This bracket is the fixed foot of the folding stay that holds up a parts washer's lid.

It is welded to a flat steel plate, 24 mm wide, on the tub's rear wall. Datum is the pin axis, horizontal and parallel to the wall, 18.5 mm in front of the plate's face. The plate runs from 7 mm above the datum to 56 mm below it.

The stay's lower arm is a channel 16 mm wide over its sides, on a 5 mm pin. Its end sweeps a radius of about 10 mm. Lid up, the arm leans 11 degrees forward of vertical. Lid shut, it hangs 20 degrees forward of straight down.

The stay presses down with 73 N in normal use. When the lid is forced back, it pulls up with 293 N and forwards with 92 N. Splashes of cleaner reach it. Yearly need: 20,000.

The arm needs a support on both sides of it and a free path from nearly upright to nearly straight down. A channel that opens forwards gives both. It is made in a progressive die from 1.5 mm DC01.

Outside it is 20 mm wide, so 17 mm inside, leaving the 16 mm arm 0.5 mm a side. The pin holes are 5.5 mm, for a 5 mm pin and paint. The web's inner face is 17 mm behind the pin, clear of the arm's 10 mm sweep.

The upward pull tries to lever the lower end off the plate. I therefore run the web the plate's full 63 mm. Pivoting on its top edge, the lower end is pulled with (293 x 18.5 + 92 x 7) / 63 = 96 N, which spot welds hold easily.

Each side takes half of the 307 N resultant on 5 x 1.5 mm of pin bearing, about 20 MPa. The sides are 25.5 mm deep at the pin and taper to 10 mm at the foot.

The model, in OpenSCAD:

```openscad
// Wall bracket. The origin is on the back of the web, midway across it and level with the pin axis.
// y points forwards, away from the wall, and z up; the pin axis lies at y = 18.5, z = 0.

$fn = 96;

STAY_T = 1.5;
STAY_R = 1.2;
PIN_HOLE = 5.5;
UPPER_W = 20;
UPPER_L = 186;
WALL_PIN = 18.5;
WALL_TOP = 7;
WALL_DROP = 56;
WALL_SIDE = [[0, -WALL_DROP], [10, -WALL_DROP, 3], [WALL_PIN + 7, -10, 8], [WALL_PIN + 7, WALL_TOP, 7], [0, WALL_TOP]];
WALL_HOLES = [[WALL_PIN, 0]];

function xy(c) = [c[0], c[1]];
function unit(v) = v / norm(v);

// The arc that rounds corner p of a convex, counterclockwise outline, between its neighbours a and b.
function arc(a, p, b, r) =
    let (
        u = unit(a - p),
        v = unit(b - p),
        half = acos(u * v) / 2,
        centre = p + unit(u + v) * r / sin(half),
        from = p + u * r / tan(half) - centre,
        start = atan2(from[1], from[0]),
        sweep = 180 - 2 * half,
        steps = ceil($fn * sweep / 360)
    )
    [for (i = [0:steps]) centre + r * [cos(start + sweep * i / steps), sin(start + sweep * i / steps)]];

// A face from corners [x, y] or [x, y, radius].
module outline(corners) {
    n = len(corners);
    polygon([
        for (i = [0:n - 1])
            let (c = corners[i])
            each is_undef(c[2])
                ? [xy(c)]
                : arc(xy(corners[(i + n - 1) % n]), xy(c), xy(corners[(i + 1) % n]), c[2])
    ]);
}

// A rectangle on the x axis, set in by inset and with corners of radius r.
module rounded(size, inset, r) {
    offset(r = r)
        offset(delta = -inset - r)
            translate([-size[0] / 2, 0])
                square(size);
}

// The section of the bent sheet; its far side lies clear of the bracket.
module bent(size, t, r) {
    difference() {
        rounded(size, 0, r + t);
        rounded(size, t, r);
    }
}

width = UPPER_W;
side = WALL_SIDE;
holes = WALL_HOLES;

depth = max([for (c = side) c[0]]) + 1;

intersection() {
    rotate([90, 0, 90])
        linear_extrude(height = 2 * width, center = true)
            difference() {
                outline(side);
                for (p = holes)
                    translate(p)
                        circle(d = PIN_HOLE);
            }
    linear_extrude(height = 4 * UPPER_L, center = true)
        bent([width, 2 * depth], STAY_T, STAY_R);
}
```
